This shaft takes a winch motor's torque to a toothed-belt pulley. Zero is the belt's middle; plus is toward the motor.

- Pulley: bore 6 mm, from -7 to +15, with a 2 mm cross hole at +11.
- Coupling: bore 6 mm, starting at +24, with a 2 mm cross hole at +28. The motor's spindle begins at +32.
- Bearing: bore 5 mm, from -10 to -15. Beyond it 50 mm are free.

The shaft goes in from the motor's side, through pulley and bearing. When the clutch slips it carries 3 N m while the belt pulls sideways with 250 N. The coupling is rigid, so the motor's own bearing supports the far end. The load turns round the shaft with every revolution. Twenty a year, indoors.

Rotating bending at a pin hole is the danger here, so the shaft is 42CrMo4, and it is 6 mm thick wherever it is cross drilled. A 2 mm hole leaves a section modulus of π × 6³ / 32 - 2 × 6² / 6 = 9.2 mm³. At 5 mm it would be 3.9 mm³, and the stress 2.3 times as high.

The step down to the 5 mm journal lies at -9, between pulley and bearing, where there is no hole. Because the thin end leads, the shaft slides in from the motor's side. A 0.5 mm taper at the step helps it into the pulley.

It ends at +31.5, half a millimetre short of the spindle. The journal runs on 43 mm past the bearing.

The shaft is turned, cross drilled for both pins and then ground, since it must slide through two bores and a bearing. It is then zinc plated all over, 5 µm thick. The thin end must pass right through the bearing with 0.01 mm of play, and the zinc would use that up, so the shaft is ground 0.01 mm smaller than the model, whose diameters hold after plating.

The model, in build123d:

```python
"""Pulley shaft, along z with plus toward the motor. The belt's middle, the brief's zero, is at z = -20."""

import math
from build123d import *

EDGE = 0.4
LEAD_IN = 0.5
SLIP = 0.01  # off a shaft that slides into a bearing or a reamed bore
SEATS = {"608": (8, 22, 7), "626": (6, 19, 6), "6802": (15, 24, 5), "F685": (5, 11, 5)}  # bore, outside, width
SHAFT_D = 6
BELT_Y = -20
PULLEY_W = 14
SMALL_HUB_L = 8
REAR_BRACKET_Y = -30
COUPLING_Y = 4
COUPLING_PINS = (4, 12)
SMALL_PIN_D = 2
JOURNAL_D = SEATS["F685"][0]
PULLEY_SHAFT_FROM = -78
PULLEY_SHAFT_TO = 11.5
PULLEY_SHAFT_STEP = REAR_BRACKET_Y + 1  # from here through pulley and coupling, where it is cross drilled, the shaft is as thick as the spindle
PINION_PIN_Y = BELT_Y + PULLEY_W / 2 + SMALL_HUB_L / 2


def broken(points):
    """A turned outline of (radius, z) corners; a third number chamfers that corner."""
    out = []
    for k, (r, z, *chamfer_size) in enumerate(points):
        if not chamfer_size:
            out.append((r, z))
            continue
        for other in (points[k - 1], points[(k + 1) % len(points)]):
            share = chamfer_size[0] / math.dist((r, z), other[:2])
            out.append((r + (other[0] - r) * share, z + (other[1] - z) * share))
    return out


def half_section(points):
    with BuildSketch(Plane.XZ, mode=Mode.PRIVATE) as section:
        Polygon(*broken(points), align=None)
    return section.sketch


def cross_holes(*places, turn=0):
    """Places of holes for spring pins, upright or turned about the shaft."""
    return [Pos(0, 0, z) * Rot(0, 0, turn) * Rot(90, 0, 0) for z in places]


PULLEY_SHAFT_PINS = (PINION_PIN_Y, COUPLING_Y + COUPLING_PINS[0])


def pulley_shaft_outline():
    journal, body = (JOURNAL_D - SLIP) / 2, (SHAFT_D - SLIP) / 2
    return [(0, PULLEY_SHAFT_FROM), (journal, PULLEY_SHAFT_FROM, EDGE), (journal, PULLEY_SHAFT_STEP), (body, PULLEY_SHAFT_STEP + LEAD_IN),
            (body, PULLEY_SHAFT_TO, EDGE), (0, PULLEY_SHAFT_TO)]


with BuildPart() as shaft:
    revolve(half_section(pulley_shaft_outline()), Axis.Z)
    with Locations(*cross_holes(*PULLEY_SHAFT_PINS)):
        Hole(SMALL_PIN_D / 2)

result = shaft.part
```
